Design the frame that holds two small windows in front of a drone's cameras. Datum: the camera housing's axis is z, and x points along the view.

The housing is a tube, 25 mm outside and 22.5 mm inside. Its oval opening is 21 mm along z and 15.5 mm across, centred on z -4. One window is a glass disc, 9.5 x 0.7 mm, centred on z 0.5. The other, for the thermal camera, is germanium: 6.5 mm along z, 5.5 mm across and 0.7 mm thick, centred on z -9.8. The lenses behind reach x 10.3.

Showers must stay out, and the windows should not be the first thing to touch a wall. Weight matters, as the camera is balanced. 200 a year.

The frame has to sit on a curved tube and hold two flat panes, and printing PA12 powder gives both shapes in one light piece.

Its flange overlaps the opening by 1.2 mm and follows the tube's 25 mm outside, which gives a surface for glue and covers the cut edge. A tongue 0.25 mm smaller a side fits into the opening and locates the frame.

Each pane lies in its own pocket with 0.25 mm of play, on a ledge that reaches 0.6 mm under its edge and carries the glue. The panes' backs are at x 12.3, 2 mm in front of the lenses. The rim stands at x 13.6 and the panes end at 13.0, so the rim meets a wall first. Inside, the tongue is cut back to a radius of 11.5 mm, which keeps it out of the tube's bore.

The part in FreeCAD (millimetres):

```python
"""Camera bezel."""

import FreeCAD as App
import Part
from FreeCAD import Vector

BOND = 0.25
BARREL_D = 25
BARREL_BORE = 22.5
WINDOW_L, WINDOW_W, WINDOW_Z, BEZEL_RIM, BEZEL_X = 21, 15.5, -4, 1.2, 13.6
LENS_Z, LENS_D, THERMAL_Z, THERMAL_PANE = 0.5, 9.5, -9.8, (6.5, 5.5)


def window(more=0.0, x=0.0):
    r = WINDOW_W / 2 + more
    half = (WINDOW_L - WINDOW_W) / 2
    top, bottom = WINDOW_Z + half, WINDOW_Z - half
    a, b = Vector(x, r, bottom), Vector(x, r, top)
    c, d = Vector(x, -r, top), Vector(x, -r, bottom)
    oval = Part.Wire([
        Part.LineSegment(a, b).toShape(),
        Part.Arc(b, Vector(x, 0, top + r), c).toShape(),
        Part.LineSegment(c, d).toShape(),
        Part.Arc(d, Vector(x, 0, bottom - r), a).toShape(),
    ])
    return Part.Face(oval)


def barrel(radius):
    # Seam on -X, clear of the bezel
    cylinder = Part.makeCylinder(radius, 60, Vector(0, 0, -30))
    return cylinder.rotated(Vector(0, 0, 0), Vector(0, 0, 1), 180)


PANE_X = BEZEL_X - 1.3

bezel = window(BEZEL_RIM).extrude(Vector(BEZEL_X, 0, 0))
front = [e for e in bezel.Edges if abs(e.CenterOfMass.x - BEZEL_X) < 1e-4]
bezel = bezel.makeChamfer(0.4, front)
bezel = bezel.cut(barrel(BARREL_D / 2))
bezel = bezel.fuse(window(-BOND).extrude(Vector(BEZEL_X, 0, 0))).removeSplitter()
bezel = bezel.cut(barrel(BARREL_BORE / 2 + BOND))
bezel = bezel.cut(window(-0.2, BEZEL_X).extrude(Vector(-0.5, 0, 0)))
for ledge, depth in ((BOND, BEZEL_X - PANE_X), (-0.6, 4)):
    x = BEZEL_X - depth
    lens = Part.makeCylinder(LENS_D / 2 + ledge, depth, Vector(x, 0, LENS_Z), Vector(1, 0, 0))
    width, height = THERMAL_PANE[1] + 2 * ledge, THERMAL_PANE[0] + 2 * ledge
    thermal = Part.makeBox(depth, width, height, Vector(x, -width / 2, THERMAL_Z - height / 2))
    bezel = bezel.cut(lens).cut(thermal)

result = bezel.removeSplitter()
Part.show(result)
```
